A cover is needed over the arm battery and power electronics on a robot's deck, five a year; it must let out warm air and come off for a fuse. With the deck's centre as datum (x right, y back, in mm), it rests on four posts 45 high at (±109, -20) and (±109, 50), each with a pilot hole for an ST2.9 screw; the contents fill x = ±115 and y = -29 to 59, a scanner's frame stands at y = -37 and the mast's foot at y = 64, and separate plates close both ends. Leads pass up to 38 above the deck, at the front at x = 0 and 72 and at the rear at x = 0. Two flat braces from the mast's foot are bolted on top with M3 screws at (±28, -1) and (±34, 46), and may pull each screw sideways with 55 N.

Between scanner and mast there are 101 mm, and the contents need 88. A U of 2 mm aluminium, 94 mm deep outside and 234 mm long, fits with 1 mm inside and at least 2 mm outside. Its roof lies on the posts and its walls end 0.5 mm above the deck, so the posts alone set its height.

The braces load the roof in its own plane. At 55 N a screw, the bearing stress is under 10 MPa, so flat sheet will do. Clinch nuts in 4.2 mm holes give the screws full threads.

Notches 20 mm wide and 39 mm high, open at the bottom, let the hood lift off over leads that stay plugged in; only the scanner's lead, which leaves through an opening in the roof, must be unplugged first. Eight slots in the front and four openings near the roof's rear edge pass air. Everything is laser-cut before two bends; tumbling breaks the edges beside the leads, and paint follows.

The part in FreeCAD (millimetres):

```python
"""Bay hood. Its top's underside is z = 0."""

import FreeCAD as App
import Part
from FreeCAD import Vector

SIDES = (1, -1)  # the viewer's right, then left
CLEAR = {2: 2.4, 2.5: 2.9, 3: 3.4, 4: 4.5}  # clearance holes of metric screws
BAY_HALF = 117
BAY_FRONT = -32
BAY_REAR = 62
BAY_H = 45
HOOD_T = 2
BAY_POSTS = [(s * 109, y) for s in SIDES for y in (-20, 50)]
HOOD_NOTCH, HOOD_NOTCHES, HOOD_GAP = (20, 39), ((0, BAY_FRONT), (72, BAY_FRONT), (0, BAY_REAR - HOOD_T)), 0.5  # for cables
HOOD_VENT, HOOD_VENTS = (20, 9, 3), [(s * x, 47) for s in SIDES for x in (64, 89)]
HOOD_SLOT, HOOD_SLOTS = (28, 4), [(s * 42, -z) for s in SIDES for z in (11, 19, 27, 35)]  # air slots in the front
BRACE_HOOD_HOLES = ((28, -1), (34, 46))
CLINCH_HOLE = 4.2


def box(xs, ys, zs):
    """A block between two values on each axis."""
    sizes = [abs(b - a) for a, b in (xs, ys, zs)]
    return Part.makeBox(*sizes, Vector(min(xs), min(ys), min(zs)))


def holes(points, d, depth):
    """Holes that start at the points on z = 0 and run up."""
    return [Part.makeCylinder(d / 2, depth, Vector(x, y, 0)) for x, y in points]


def slab(width, height, radius, length, centres):
    """Rounded rectangles on z = 0, extruded up."""
    slabs = []
    for x, y in centres:
        block = box((x - width / 2, x + width / 2), (y - height / 2, y + height / 2), (0, length))
        corners = [e for e in block.Edges if abs(e.Vertexes[0].Z - e.Vertexes[1].Z) > length / 2]
        slabs.append(block.makeFillet(radius, corners))
    return slabs


def oblong(y, width, height, length, centres):
    """Slots with round ends on the XZ plane at y, extruded along +y."""
    r = height / 2
    slots = []
    for x, z in centres:
        left, right = x - width / 2 + r, x + width / 2 - r
        a, b = Vector(left, y, z + r), Vector(right, y, z + r)
        c, d = Vector(right, y, z - r), Vector(left, y, z - r)
        outline = Part.Wire([
            Part.LineSegment(a, b).toShape(),
            Part.Arc(b, Vector(right + r, y, z), c).toShape(),
            Part.LineSegment(c, d).toShape(),
            Part.Arc(d, Vector(left - r, y, z), a).toShape(),
        ])
        slots.append(Part.Face(outline).extrude(Vector(0, length, 0)))
    return slots


def channel(ys, leg, t, radius, length):
    """Sheet bent to a U: the floor's inner face lies on z = 0, and the legs reach down to leg."""
    def bent(ys, top, r):
        block = box((-length / 2, length / 2), ys, (-leg, top))
        bends = [e for e in block.Edges if e.Length > length - 1 and e.CenterOfMass.z > top - 1]
        return block.makeFillet(r, bends)

    return bent(ys, t, radius + t).cut(bent((ys[0] + t, ys[1] - t), 0, radius))


BRACE_NUTS = [(s * x, y) for s in SIDES for x, y in BRACE_HOOD_HOLES]

leg = BAY_H - HOOD_GAP
hood = channel((BAY_FRONT, BAY_REAR), leg, HOOD_T, HOOD_T, 2 * BAY_HALF)
cuts = holes(BAY_POSTS, CLEAR[3], HOOD_T)
cuts += holes(BRACE_NUTS, CLINCH_HOLE, HOOD_T)
cuts += slab(*HOOD_VENT, HOOD_T, HOOD_VENTS)
cuts += oblong(BAY_FRONT, *HOOD_SLOT, HOOD_T, HOOD_SLOTS)
for x, y in HOOD_NOTCHES:
    cuts.append(box((x - HOOD_NOTCH[0] / 2, x + HOOD_NOTCH[0] / 2), (y, y + HOOD_T), (-leg, HOOD_NOTCH[1] - leg)))

result = hood.cut(cuts).removeSplitter()
Part.show(result)
```
